Two parallel struts set the distance between the chain wheels of an arm trainer. Each strut is cut in two, and this part joins its halves and sets its length.

- Both rod ends are 12.7 mm bar, threaded M12 x 1.25 over 22 mm: left-handed on the upper rod, right-handed on the lower.
- A 6 mm lock nut on each rod bears on this part's ends.
- The length must adjust by 8 mm, which is two links of chain, without taking anything apart.
- At every setting each rod needs at least a thread diameter of engagement.
- Load: about 260 N of compression from chain pull and the frame's weight.
- It is turned by spanner in the assembled machine. 40 a year.

With opposite threads on the rods, the obvious joint is a turnbuckle: turning it moves both rods at once and twists neither.

The length follows from the engagement. At 32 mm the rod tips can stand from 0 to 8 mm apart, which is the whole adjustment, and each rod keeps 16 down to 12 mm of thread. With its 6 mm nut, a rod then uses at most its 22 mm of thread.

I turn it from 23 mm S355 bar and tap it from both ends. Each tap has a lead of at most three threads, 3.75 mm, and runs 4 mm past the middle; if it stopped there, the rod tips could not meet. The two threads cross in the middle 8 mm, where either rod still screws through, and the outer 12 mm at each end stay whole. The wall over the thread is 5.5 mm. Two milled flats, 19 mm across and 14 mm long, take the spanner; they still leave 3.5 mm of wall, and full round ends for the lock nuts to bear on.

The model, in CadQuery:

```python
"""Strut sleeve."""

import cadquery as cq

SIDES = (-1, 1)  # the sleeve's two flats
EDGE = 0.5  # lead-in chamfers
COLLAR_D = 23
SLEEVE_L = 32
SLEEVE_KEY = 19
SLEEVE_KEY_L = 14
STRUT_THREAD = 12


def flats(across, length):
    """Two flats that face along Y."""
    return (
        cq.Workplane("XY")
        .pushPoints([(0, s * across) for s in SIDES])
        .box(3 * across, across, length)
    )


sleeve = (
    cq.Workplane("XY")
    .circle(COLLAR_D / 2)
    .extrude(SLEEVE_L / 2, both=True)
    .faces(">Z").workplane(origin=(0, 0, 0)).hole(STRUT_THREAD, SLEEVE_L / 2)
    .faces("<Z").workplane(origin=(0, 0, 0)).hole(STRUT_THREAD, SLEEVE_L / 2)
    .faces("<Z or >Z").edges().chamfer(EDGE)
    .cut(flats(SLEEVE_KEY, SLEEVE_KEY_L))
)

result = sleeve
```
